We need the body of a driven roller, 60 a year. It leads a table in under a lifted layer of paper, and the sheets must not be marked.

All positions are from the roller's axis. The table's top is 19 mm above it and the underside 26 mm below; the roller may not hang lower than that. The table's nearest edge lies 21 mm to the side, between 17 and 19 mm up. With the roller empty, the gap to that edge must stay under 4 mm.

A stub journal closes each end, made to suit your design, and the journals' shoulders are 1,609 mm apart. The bearings' centres are 1,661 mm apart. Up to half a 350 kg layer, 1.7 kN, bears on the roller over 1,280 mm of its length, and the roller must still stand above the table. It turns at up to 300 rpm.

The table's nearest corner is √(21² + 17²) = 27.0 mm from the axis. A gap under 4 mm needs a radius above 23 mm, and the underside allows 26 before any sag. I take 50 mm precision tube. Empty, and on the brief's axis, it leaves 2.0 mm to the corner, stands 6 mm above the table and stays 1 mm above its underside. A 45 mm tube would leave 4.5 mm.

Sag decides the wall. With 5 mm the second moment of area is 181,000 mm⁴. The 1.7 kN load, spread over 1,280 mm about mid-span, bends the tube by 3.3 mm and its own weight adds 0.1. On the brief's axis its loaded middle would hang 25 + 3.4 − 26 = 2.4 mm below the table's underside, which the brief forbids, and even a solid 50 mm bar would sag 2.2 mm where 1 is allowed. So I ask the designers of the bearing seats and the drive to set both seats and the drive 3 mm higher and 2 mm farther from the table. The slot in the belt's lid must move with them, as it clears the roller's end by only 1 mm. The table's underside is then 29 mm below the axis and its top 16 mm above. The loaded roller stays 29 − 25 − 3.4 = 0.6 mm above the underside and stands 25 − 3.4 − 16 = 5.6 mm above the table, and the empty one leaves √(23² + 14²) − 25 = 1.9 mm to the corner. The tube is drawn about its own axis, so the move doesn't change its shape. Stress is about 60 MPa, easy for S355.

The tube is sawn to 1,609 mm with plain ends. After the journals are welded in it is polished and hard-chromed, for a smooth face that paper does not wear.

The part in CadQuery (millimetres):

```python
"""Roller tube."""

import cadquery as cq

FENCE_Y, TABLE_W, BAR_T = -400, 1600, 16
RIBS_END = FENCE_Y - TABLE_W
TABLE_EDGE = RIBS_END - BAR_T
ROLLER_D = 50
ROLLER_WALL = 5
ROLLER_Y = (FENCE_Y + 1, TABLE_EDGE + 8)


def size_of(span):
    return abs(span[1] - span[0])


result = (
    cq.Workplane("XY")
    .circle(ROLLER_D / 2)
    .circle(ROLLER_D / 2 - ROLLER_WALL)
    .extrude(size_of(ROLLER_Y))
)
```
